- This shaft carries the small belt pulley of a vertical lift, so that the belt doesn't load the motor.
- Heights are from the belt's middle plane, up positive.
- Pulley: bore 8, from -18 to +10, held by an M4 set screw at -14.
- Two 6000 bearings (10 x 26 x 8) side by side, from +13 to +29. Just below them the shaft passes a 22 mm hole.
- Coupling hub to the motor above: bore 10, from +31 to +42.
- A plate lies at -23; the belt must slip off between it and the shaft.
- Torque 2.4 N m. Belt pull on the shaft up to 300 N with pretension.
- Indoors, greased bearings, 300 rpm. One per lift, 40 a year.

The pulley overhangs its bearings, so I check bending where the 8 mm seat meets its shoulder. The belt's middle is 10 mm away: 300 N x 10 mm on 7.98 mm diameter gives 60 MPa. C45 carries that easily, and it turns well.

The shaft is 60 mm long and steps up from below. The pulley's seat is 28 mm long. A 13 mm collar, 3 mm wide, follows: the pulley stops against its underside and the lower bearing's inner ring against its top. It passes the 22 mm hole freely. The journal is 10.01 mm, a light press fit for both bearings. Above it the shaft drops to 9.98 mm, so that the bearings slide on from the top and the coupling fits.

A flat 0.5 mm deep and 10 mm long is milled at the lower end for the set screw. The lower end stops level with the pulley, leaving 5 mm over the plate for the belt. The finish is blackened, which adds almost nothing to the fits.

CAD program (OpenSCAD, mm):

```openscad
// Pulley shaft.

$fn = 96;
eps = 0.01;

LEAD_IN = 0.5;
BASE_TOP = 130;
COLUMN_FOOT_T = 25;
GUIDE_Z = BASE_TOP + COLUMN_FOOT_T;
PULLEY_L = 28;
PULLEY_HUB = 8;
LIFT_END = GUIDE_Z + 6;
LIFT_END_L = 7;
PULLEY_Z = LIFT_END + LIFT_END_L;
BELT_Z = PULLEY_Z + (PULLEY_L - PULLEY_HUB) / 2;
BRIDGE_GATE_H = 34;
TOWER_LIP = 2;
PULLEY_SHAFT_Z = BELT_Z - (PULLEY_L + PULLEY_HUB) / 2;
TOWER_SEAT = BRIDGE_GATE_H + TOWER_LIP;
PULLEY_SHAFT_L = 60;
PULLEY_SHAFT_COLLAR = 13;
PULLEY_SHAFT_FLAT = 10;
SHAFT_PLAY = 0.02;
SHAFT_PRESS = 0.01;
NEMA_SHAFT = [8, 21];
FLOATING_BEARING = [10, 26, 8];
DRIVE_END = [10, 15];
NEMA_FLAT = 0.5;

// From below: the pulley's seat, a collar, the journal of both bearings, and the coupling's seat.
// Height 0 is the shaft's lower end, 18 below the belt's middle plane.
module pulley_shaft_profile() {
    pulley = (NEMA_SHAFT[0] - SHAFT_PLAY) / 2;
    journal = (FLOATING_BEARING[0] + SHAFT_PRESS) / 2;
    end = (DRIVE_END[0] - SHAFT_PLAY) / 2;
    collar = PULLEY_SHAFT_COLLAR / 2;
    low = GUIDE_Z + TOWER_SEAT - PULLEY_SHAFT_Z;
    high = low + 2 * FLOATING_BEARING[2];
    polygon([
        [0, 0], [pulley - LEAD_IN, 0], [pulley, LEAD_IN], [pulley, PULLEY_L],
        [collar, PULLEY_L], [collar, low], [journal, low], [journal, high], [end, high + 1],
        [end, PULLEY_SHAFT_L - LEAD_IN], [end - LEAD_IN, PULLEY_SHAFT_L], [0, PULLEY_SHAFT_L]
    ]);
}

d = NEMA_SHAFT[0];

difference() {
    rotate_extrude() pulley_shaft_profile();
    // flat for the pulley's set screw
    translate([d / 2 - NEMA_FLAT, -d / 2, -eps])
        cube([d / 2 + NEMA_FLAT, d, PULLEY_SHAFT_FLAT + eps]);
}
```
